Front half of a toy robot's head; it carries the face and the electronics. Datum: head's middle, on the seam z = 0; x across, y up, z forward.

- Rear half: two 2.3 x 8 screws at (±21.8, 0).
- Ear covers at x = ±30.5, each with a 1.7 mm screw along x at y = 0, z = 10.3.
- Visor: 1.4 mm thick, flush, with 2.4 mm studs at (±25.5, ±10).
- Board: front at z = 24, screws at (±12, 16.5) and (0, -10).
- Lens: eyes 9.2 x 17.6 at (±13.6, 2.2); plate from z = 32 to 33.2, with 2.5 mm holes at (±4.5, 2.2).
- Button: 10.4 mm, at (0, 16); skirt 11.6 mm from z = 24.9 to 31.8, with two ears.
- Sensor hood: reaches the visor in two places, each 13.8 x 6.6, at (±10.2, -14.5).
- Neck 18 mm across below, cap hooks 18.8 x 5 above, both on the seam.
- Room: 31 mm up to the top cap, 31.1 down to the torso, 42 forward.
- Two slides at most. 100,000 a year.

Nearly everything here is fitted from behind, along z, so I let the whole shell draw that way. Only the two ear screws lie across. Their pilot holes, in posts inside the ends, take the two slides that are allowed.

ABS suits a visible shell that holds screws. The walls are 1.8 mm, but the face is 3.2 mm thick: the visor's recess takes 1.4 mm of it, and 1.8 mm remains behind. At the recess's upper and lower edges, where the face curves back, the wall thins to about 1.1 mm. The visor's studs pass through the face into pads, where they can be staked.

Three bosses carry the board at z = 24, and two pegs locate the lens. Once the board is screwed on, it can trap lens, button and hood, which then need no screws of their own.

The button gets a sleeve of 11.75 mm bore, over 7 mm deep, so that it can't tilt and jam. Slots in the sleeve take its ears.

At the seam, pilots 4.2 mm across stand 1 mm proud round the screw holes and line up the two halves. A half-round notch clamps the neck, and another opening takes the cap's hooks.

The part in build123d (millimetres):

```python
"""Head front."""

import math
from bisect import bisect
from functools import cache
from itertools import accumulate
from build123d import *

DRAFT = 1
LONG_DRAFT = 0.6  # tall bosses and deep cores
PLAY = 0.2  # for parts in their openings
SEAT_PLAY = 0.1  # across a visor stud in its hole
LEAD = 0.3  # lead-in chamfers
STRAIGHT = 2.9  # the length of a pin or socket that grips, and has no draft
SLOPE = math.tan(math.radians(LONG_DRAFT))
PILOT_D = 1.8
LEG_PILOT_D = 1.3
PIN_SOCKET = 1
SPIGOT_D = 4.2
PEG_D = 2.4
NECK_R = 9
NECK_FLANGE_R = 11
NECK_KEY = 3
HEAD_SECTIONS = [(0, 31, 37.8, 4), (15, 30.4, 36.9, 3.7), (24, 29.4, 35.4, 3.35), (31.5, 27.9, 33.4, 2.95), (38, 26.2, 31.2, 2.6)]  # x, half height, half depth, fullness
SEAM_X = 30.5
HEAD_WALL, FACE_WALL, PANEL_T = 1.8, 3.2, 1.4
EAR_HOLE_Z = 10.3
EAR_POST_X, EAR_POST_T, EAR_TUBE_D = 28.5, 3.4, 6
VISOR_MID, VISOR_SIDE, VISOR_GAP = 25.1, 20.1, 0.1
VISOR_PEGS = [(x, y) for x in (-25.5, 25.5) for y in (-10, 10)]
VISOR_PAD_Z = 29.8
VISOR_STAKE_D = 3.8
EYE_X = 13.6
EYE_Y = 2.2
EYE_W = 9.2
EYE_H = 17.6
LENS_Z = 32
LENS_T = 1.2
LENS_PEGS = [(-4.5, EYE_Y), (4.5, EYE_Y)]
BUTTON_Y = 16
BUTTON_D = 10.4
SKIRT_D, SKIRT_TOP, SKIRT_RIM, SKIRT_PLAY, BUTTON_FLOAT, BUTTON_EAR_W, BUTTON_EAR_T = 11.6, 31.8, 24.9, 0.15, 0.2, 2, 1  # the button's guide
SENSOR_X = 10.2
SENSOR_Y = -14.5
SENSOR_PITCH = 7.2
HOOD_W = 6.6
HOOK_X = 8
HOOK_T = 1.4
HOOK_W = 5
BOARD_Z = 24
BOARD_SCREWS = [(-12, 16.5), (12, 16.5), (0, -10)]
HEAD_SCREW_X = 21.8


def meet(p, r, q, s, side):
    """The point that lies r from p and s from q, to the left (1) or right (-1) of the line from p to q."""
    p, q = Vector(p), Vector(q)
    span, way = (q - p).length, (q - p).normalized()
    along = (r * r - s * s + span * span) / (2 * span)
    return p + way * along + Vector(-way.Y, way.X) * side * math.sqrt(r * r - along * along)


def lobed(lobes, inset=0.0):
    """A face round lobes (x, y, radius, link), anticlockwise; link is the radius of the tangent arc to the next lobe: above 0 it bulges, below 0 it is hollow, 0 is straight."""
    runs = []
    for (x, y, r, link), (u, v, s, _) in zip(lobes, lobes[1:] + lobes[:1]):
        p, q = Vector(x, y), Vector(u, v)
        if link:
            sign = math.copysign(1, link)
            centre = meet(p, abs(link - r), q, abs(link - s), sign)
            out, into = (p - centre).normalized() * sign, (q - centre).normalized() * sign
            edge = Edge.make_three_point_arc(p + out * (r - inset), centre + (out + into).normalized() * (link - inset), q + into * (s - inset))
        else:
            way, lean = (q - p).normalized(), (r - s) / (q - p).length
            out = into = way * lean + Vector(way.Y, -way.X) * math.sqrt(1 - lean * lean)
            edge = Edge.make_line(p + out * (r - inset), q + into * (s - inset))
        runs.append((edge, out, into, q, s - inset))
    edges = []
    for (edge, _, into, centre, r), (after, out, *_) in zip(runs, runs[1:] + runs[:1]):
        turn = (math.atan2(out.Y, out.X) - math.atan2(into.Y, into.X)) % math.tau
        edges += [edge, Edge.make_three_point_arc(edge @ 1, centre + into.rotate(Axis.Z, math.degrees(turn / 2)) * r, after @ 0)]
    return Face(Wire(edges))


def panel(x0, x1, y0, y1, r, inset=0.0):
    """A rectangle with round corners."""
    return lobed([(x1 - r, y0 + r, r, 0), (x1 - r, y1 - r, r, 0), (x0 + r, y1 - r, r, 0), (x0 + r, y0 + r, r, 0)], inset)


def flat(*points):
    return Face(Wire.make_polygon(points))


def slab(face, z0, z1, draft=0.0):
    """The face laid at z0 and drawn to z1; with draft it narrows on the way."""
    face, way = Pos(0, 0, z0) * face, Vector(0, 0, z1 - z0)
    if not draft:
        return Solid.extrude(face, way)
    return Solid.extrude_taper(face if face.normal_at().dot(way) > 0 else -face, way, draft)


def brick(x0, x1, y0, y1, z0, z1):
    return slab(flat((x0, y0), (x1, y0), (x1, y1), (x0, y1)), z0, z1)


def turned(profile, at=(0, 0)):
    """The profile (radius, z) revolved about Z through at."""
    return Pos(at[0], at[1]) * Solid.revolve(flat(*[(r, 0, z) for r, z in profile]), 360, Axis.Z)


def boss(d, root, end, at=(0, 0), draft=DRAFT):
    """A drafted round boss, or the core of a hole, d across at its free end."""
    return turned([(0, root), (d / 2 + abs(end - root) * math.tan(math.radians(draft)), root), (d / 2, end), (0, end)], at)


def peg(d, root, end, at=(0, 0)):
    """A pin with a lead-in at its end; it is straight over its last few millimetres, and drafted from there to its root."""
    way, rest = math.copysign(1, end - root), abs(end - root) - STRAIGHT
    taper = [(d / 2 + rest * SLOPE, root), (d / 2, end - way * STRAIGHT)] if rest > 0.1 else [(d / 2, root)]
    return turned([(0, root), *taper, (d / 2, end - way * LEAD), (d / 2 - LEAD, end), (0, end)], at)


def spigot(half, at):
    """A drafted pilot on a screw boss, which passes from half above Z = 0 to half below it."""
    r = SPIGOT_D / 2
    return turned([(0, half), (r, half), (r - 0.04, LEAD - half), (r - LEAD, -half), (0, -half)], at)


def bore(d, mouth, end, at=(0, 0)):
    """A hole with a lead-in at its mouth; it is straight for a few millimetres, and drafted from there to its end."""
    way, rest = math.copysign(1, end - mouth), abs(end - mouth) - STRAIGHT
    taper = [(d / 2, mouth + way * STRAIGHT), (d / 2 - rest * SLOPE, end)] if rest > 0.1 else [(d / 2, end)]
    return turned([(0, mouth), (d / 2 + LEAD, mouth), (d / 2, mouth + way * LEAD), *taper, (0, end)], at)


def wedge(x0, x1, reach=60):
    """All between two faces across X that lean together by the draft on both sides of Z = 0."""
    lean = reach * SLOPE
    outline = [(x0, 0), (x0 + lean, -reach), (x1 - lean, -reach), (x1, 0), (x1 - lean, reach), (x0 + lean, reach)]
    return Solid.extrude(flat(*[(x, -reach, z) for x, z in outline]), (0, 2 * reach, 0))


def lines(*points):
    return [Edge.make_line(p, q) for p, q in zip(points, points[1:])]


def section(x, y0, y1, z0, z1, n, mid, slope, side):
    """The outline across X at x: y0 to y1 wide at height mid, z0 to z1 high. n: 2 an ellipse, 4 nearly square. Both halves lean in from mid by slope; side keeps one of them."""
    y, half, edges = (y0 + y1) / 2, (y1 - y0) / 2, []
    for high in (z1 - mid, z0 - mid):
        lean = min(slope * abs(high), 0.6 * half)
        turns = [k * math.pi / 200 for k in range(201)]
        rise = [abs(math.sin(t)) ** (2 / n) if 0 < k < 200 else 0 for k, t in enumerate(turns)]
        fine = [(y + (half - lean * r) * math.copysign(abs(math.cos(t)) ** (2 / n), math.cos(t)), mid + high * r) for t, r in zip(turns, rise)]
        run = [0, *accumulate(math.dist(a, b) for a, b in zip(fine, fine[1:]))]
        spots = [(bisect(run, s := run[-1] * k / 12) - 1, s) for k in range(1, 12)]
        points = [fine[0], *([a + (b - a) * (s - run[i]) / (run[i + 1] - run[i]) for a, b in zip(fine[i], fine[i + 1])] for i, s in spots), fine[-1]]
        ways = [Vector(0, -lean, way * high).normalized() * (run[-1] / 12) for way in (1, -1)]
        edges.append(Edge.make_spline([Vector(x, *p) for p in points], ways, parameters=list(range(13)), scale=False))
    return Wire([edges[side < 0], Edge.make_line((x, y0, mid), (x, y1, mid))] if side else edges)


def rounded(row, depth, how):
    """Rows that close the end row over depth: a "dome", or a barrel about "z"."""
    x, y0, y1, z0, z1, n, mid = row
    y, out = (y0 + y1) / 2, []
    for f in (0.12, 0.2, 0.3, 0.4, 0.5, 0.6, 0.7, 0.8, 0.87, 0.93, 0.97, 0.99, 1):
        fz = f if how == "dome" else 0.45 + 0.55 * f
        out.append((x + depth * (1 - math.sqrt(1 - f * f)), y + (y0 - y) * f, y + (y1 - y) * f, mid + (z0 - mid) * fz, mid + (z1 - mid) * fz, n, mid))
    return out


def even(rows, count):
    """Rows at even steps, on curves that pass through the given ones and never overshoot them."""
    steps = [math.hypot(b[0] - a[0], max(abs(v - u) for u, v in zip(a[1:5], b[1:5]))) for a, b in zip(rows, rows[1:])]
    rates = [[(v - u) / h for u, v in zip(a, b)] for a, b, h in zip(rows, rows[1:], steps)]
    slopes = [rates[0], *([2 * p * q / (p + q) if p * q > 0 else 0 for p, q in zip(a, b)] for a, b in zip(rates, rates[1:])), rates[-1]]
    out = []
    for i in range(count):
        s, k = i * sum(steps) / (count - 1), 0
        while k < len(steps) - 1 and s > steps[k]:
            s, k = s - steps[k], k + 1
        t, h = s / steps[k], steps[k]
        out.append([(1 + 2 * t) * (1 - t) ** 2 * a + t * (1 - t) ** 2 * h * p + t * t * (3 - 2 * t) * b + t * t * (t - 1) * h * q
                    for a, b, p, q in zip(rows[k], rows[k + 1], slopes[k], slopes[k + 1])])
    return out


def body(rows, wall=(0, 0), start=None, end=None, side=0, past=0, draft=1.5):
    """A smooth solid along X through rows (x, y0, y1, z0, z1, n, mid), less wall across Y and Z. start, end: (depth, how) closes that end.
    side: 1 or -1 gives only what lies above or below mid, and past lets that half reach beyond mid."""
    rows = [(x, y0 + wall[0], y1 - wall[0], z0 + wall[1], z1 - wall[1], n, mid - side * past) for x, y0, y1, z0, z1, n, mid in rows]
    if start:
        rows = rounded(rows[0], *start) + rows[1:]
    if end:
        rows = rows[:-1] + rounded(rows[-1], -end[0], end[1])[::-1]
    rows = even(rows, 24 if start else 9)
    return Solid.make_loft([section(*row, math.tan(math.radians(draft)), side) for row in rows])


def centred(sections):
    """Rows from sections (x, half size across Y, half size across Z, fullness)."""
    return [(x, -y, y, -z, z, n, 0) for x, y, z, n in sections]


def cut(*tools):
    add(list(tools), mode=Mode.SUBTRACT)


HEAD_ROWS = centred([(-x, *rest) for x, *rest in HEAD_SECTIONS[:0:-1]] + HEAD_SECTIONS)
HEAD_SCREWS = [(-HEAD_SCREW_X, 0), (HEAD_SCREW_X, 0)]
BUTTON_AXIS = (0, BUTTON_Y)
ALONG_X = Plane.YZ.location
HEAD_H = HEAD_SECTIONS[0][1]


@cache
def head_body(side, across=0.0, deep=None):
    """The front (1) or rear (-1) half's outside, or what lies so far inside it."""
    return body(HEAD_ROWS, (across, across if deep is None else deep), side=side, past=bool(across), draft=1)


def head_notches(more=0.0):
    """Openings on the seam for the neck, its key and the cap's hooks."""
    low, hook = -HEAD_H - 1, HOOK_X + HOOK_T + PLAY / 2 + more
    neck = Solid.make_cylinder(NECK_R + more, 4.2, Plane((0, low, 0), x_dir=(1, 0, 0), z_dir=(0, 1, 0)))
    key = brick(-NECK_KEY / 2 - 0.05 - more, NECK_KEY / 2 + 0.05 + more, low, low + 4.2, -NECK_FLANGE_R, -NECK_R + 1)
    return [neck, key, brick(-hook, hook, HEAD_H - 3.5, HEAD_H + 1, -(HOOK_W + PLAY) / 2 - more, (HOOK_W + PLAY) / 2 + more)]


def visor_outline(more=0.0):
    x = SEAM_X + 2
    rise = lambda at: VISOR_MID + more - (VISOR_MID - VISOR_SIDE) * (at / SEAM_X) ** 2
    arc = lambda s: Edge.make_three_point_arc((s * x, s * rise(x)), (0, s * rise(0)), (-s * x, s * rise(x)))
    return slab(Face(Wire([arc(1), *lines((-x, rise(x)), (-x, -rise(x))), arc(-1), *lines((x, -rise(x)), (x, rise(x)))])), 15, 45)


def eye_outline(x, more=0.0):
    return panel(x - EYE_W / 2, x + EYE_W / 2, EYE_Y - EYE_H / 2, EYE_Y + EYE_H / 2, 1.8, -more)


def hood_outline(x, more=0.0):
    return lobed([(x + s * SENSOR_PITCH / 2, SENSOR_Y, HOOD_W / 2 + more, 0) for s in (-1, 1)])


def eye_windows(more):
    return [slab(eye_outline(x, more), 25, 45) for x in (-EYE_X, EYE_X)]


def ear_pilot(side, reach=0.0):
    return Rot(0, 0, 90 - 90 * side) * ALONG_X * boss(LEG_PILOT_D, EAR_POST_X + 1 + reach, EAR_POST_X - 5.2, (0, EAR_HOLE_Z), 0)


behind = head_body(1, 1.6, 2.3)
with BuildPart() as shell:
    add(head_body(1) & wedge(-SEAM_X, SEAM_X))
    cut(visor_outline(VISOR_GAP) - head_body(1, PANEL_T))  # the visor's recess
    cut(head_body(1, HEAD_WALL, FACE_WALL), *head_notches())
    for at in HEAD_SCREWS:  # bosses and pegs
        add([boss(SPIGOT_D + 0.6, 40, 0, at, LONG_DRAFT) & behind, spigot(PIN_SOCKET, at)])
    for side in (1, -1):  # posts for the ear covers' screws
        add(slab(panel(*sorted((side * HEAD_SCREW_X, side * EAR_POST_X)), -EAR_POST_T / 2, EAR_POST_T / 2, 0.4), EAR_HOLE_Z - EAR_TUBE_D / 2, 40, -LONG_DRAFT) & behind)
        cut(ear_pilot(side), bore(PILOT_D, -PIN_SOCKET, 12, (side * HEAD_SCREW_X, 0)))
    end, seat = SKIRT_RIM - 0.3, SKIRT_TOP + BUTTON_FLOAT  # the button's sleeve, with slots for its ears
    add(boss(SKIRT_D + 2.8, 40, end, BUTTON_AXIS) & behind)
    cut(boss(SKIRT_D + SKIRT_PLAY, end, seat, BUTTON_AXIS),
        Pos(*BUTTON_AXIS) * brick(-SKIRT_D, SKIRT_D, -(BUTTON_EAR_W + PLAY) / 2, (BUTTON_EAR_W + PLAY) / 2, end, SKIRT_RIM + BUTTON_EAR_T + BUTTON_FLOAT) & boss(SKIRT_D + 4, end, seat, BUTTON_AXIS))
    for at in BOARD_SCREWS:
        add(boss(SPIGOT_D + 0.4, 40, BOARD_Z, at) & behind)
        cut(bore(PILOT_D, BOARD_Z, BOARD_Z + 5.6, at))
    for at in LENS_PEGS:
        add([boss(4, 35, LENS_Z + LENS_T, at), peg(PEG_D, LENS_Z + LENS_T, LENS_Z - 1, at)])
    cut(*eye_windows(PLAY), boss(BUTTON_D + 2 * PLAY, 45, seat, BUTTON_AXIS), *[slab(hood_outline(x, PLAY / 2), 25, 45) for x in (-SENSOR_X, SENSOR_X)])
    add([boss(VISOR_STAKE_D + 1.4, 34, VISOR_PAD_Z, at) & behind for at in VISOR_PEGS])
    cut(*[boss(PEG_D + SEAT_PLAY, 45, VISOR_PAD_Z, at, LONG_DRAFT) for at in VISOR_PEGS])

result = shell.part
```
